A welded box bridge carries specimens of up to 100 kg and is lifted at both ends. This piece closes each end and passes the load to a lifting slide. Ten a year.

Take the bridge's foot and its middle plane as datum.
- Two 8 mm side plates run past the end's edges, 114 mm apart inside. They stop 1 mm short of its outer face.
- Two bars lie across its top edge, 470.5 mm above the foot. They too stop 1 mm short of its outer face.
- A floor plate meets its inner face 410 to 425 mm up.
- The slide, a flat ground plate, bears on the outer face. Six M8 x 20 screws come through it, 43 mm either side of the middle, at heights of 95, 325 and 450 mm. Each reaches 13 mm past the slide.

Worst load on one end: 1.4 kN down and 75 N m in the plane of the joint. The slides must stand parallel.

Flatness matters more here than strength. Six M8 screws at about 15 kN each hold some 13 kN by friction, against 1.4 kN of load, but welding would pull a finished face out of true.

So the end is a plain S235 plate, 114 x 470.5 mm, laser-cut at 15 mm. Once it is welded in, its outer face is ground to 14.5 mm and the six M8 holes are drilled and tapped. Because the side plates and the bars stop 1 mm short, the wheel touches only this face.

The finished 14.5 mm takes all 13 mm of each screw, so the threads are fully used and no tip stands out inside the bridge. The threads run right through, which is simpler to tap than a blind hole and costs nothing in a box.

CAD program (CadQuery, mm):

```python
"""Bridge end, drawn lying on its inner face: y runs up from the foot, x from the middle plane, z outward to the slide."""

import cadquery as cq

GROUND = 0.5  # comes off each ground seat after welding
BRIDGE_FRONT, BRIDGE_DEPTH, BRIDGE_TOP, BRIDGE_FOOT = 965, 130, 1230, 735
BRIDGE_MID = BRIDGE_FRONT + BRIDGE_DEPTH / 2
BRIDGE_WALL = 8
BRIDGE_END_T = 15 - GROUND
TOP_BAR = (30, 25 - GROUND)
BRIDGE_INSIDE = BRIDGE_DEPTH - 2 * BRIDGE_WALL
SLIDE_BOLTS = ((987, 1073), (830, 1060, 1185))
SLIDE_SCREW_D = 8

slide_holes = [(BRIDGE_MID - y, z - BRIDGE_FOOT) for y in SLIDE_BOLTS[0] for z in SLIDE_BOLTS[1]]

end = (
    cq.Workplane("XY")
    .box(BRIDGE_INSIDE, BRIDGE_TOP - TOP_BAR[1] - BRIDGE_FOOT, BRIDGE_END_T, centered=(True, False, False))
    .faces(">Z")
    .workplane(origin=(0, 0, BRIDGE_END_T))
    .pushPoints(slide_holes)
    .hole(SLIDE_SCREW_D)
)

result = end
```
